Please design the tyre for a toy robot's driven wheels. There are two per robot, 200,000 a year.

The wheel's axle runs 30 mm above a hard indoor floor. Take widths from the rim's inboard face. A bead runs round the rim from 0 to 0.9 mm, 53 mm across. The seat behind it is 51.6 mm across and ends at 6 mm against a flange 54.4 mm across. The body's side wall is 2.1 mm inboard of the rim's face, and the wheel leans toward it under load. The nearest arch has a radius of 32.3 mm about the axle.

Each tyre carries up to 2.7 N. The drive gives 38 mN m in normal running and can reach 0.12 N m in a jam. The tyre must not creep off toward the body, and it goes on by hand.

Grip, and staying on the rim, decide this part. TPE grips a hard floor and can be injection moulded like the other plastics, with no curing time.

The outside is 59 mm as moulded, because it grows when the tyre is stretched onto the rim. TPE keeps its volume, so at the same width the outer radius becomes √(29.5² − 25.2² + 25.8²) = 30.0 mm. That holds the axle at its 30 mm and leaves 2.3 mm to the arch. Moulded at 60 mm, the tyre would grow to about 61 mm and hold the axle about 0.5 mm too high. The tyre is 6 mm wide, flush with the rim's inboard face, so it takes none of the 2.1 mm beside the body.

Its bore is 50.4 mm on a 51.6 mm seat. That stretch of 2.4 % presses it onto the rim, so that friction carries the drive. To go on, the bore must first pass over the 53 mm bead, a stretch of 5.2 %, which is still small enough to fit by hand. A groove 0.9 mm wide at the inboard edge takes the bead, which keeps the tyre from walking inward. The flange holds the other side.

The band is 4.3 mm thick over the seat as moulded. Its tread edges are rounded to 1.2 mm.

CAD program (CadQuery, mm):

```python
"""Tyre."""

from math import radians, tan
import cadquery as cq

TYRE_R = 30  # on the rim
TYRE_GROWTH = 0.5  # the stretch onto the rim adds this to the radius, so the tyre is moulded that much smaller
TYRE_W = 6
RIM_R = 25.8
BEAD, BEAD_H, TYRE_STRETCH = 0.7, 0.9, 0.6  # a bead keeps the tyre from creeping inward

bead_r = RIM_R + BEAD
bead_seat = cq.Solid.makeCone(bead_r + BEAD_H * tan(radians(3)), bead_r, BEAD_H)

tyre = (
    cq.Workplane("XY")
    .circle(TYRE_R - TYRE_GROWTH)
    .extrude(TYRE_W)
    .edges("%CIRCLE")
    .fillet(1.2)
    .faces(">Z")
    .workplane(origin=(0, 0, TYRE_W))
    .hole(2 * (RIM_R - TYRE_STRETCH))
    .cut(cq.Workplane(obj=bead_seat))
)

result = tyre
```
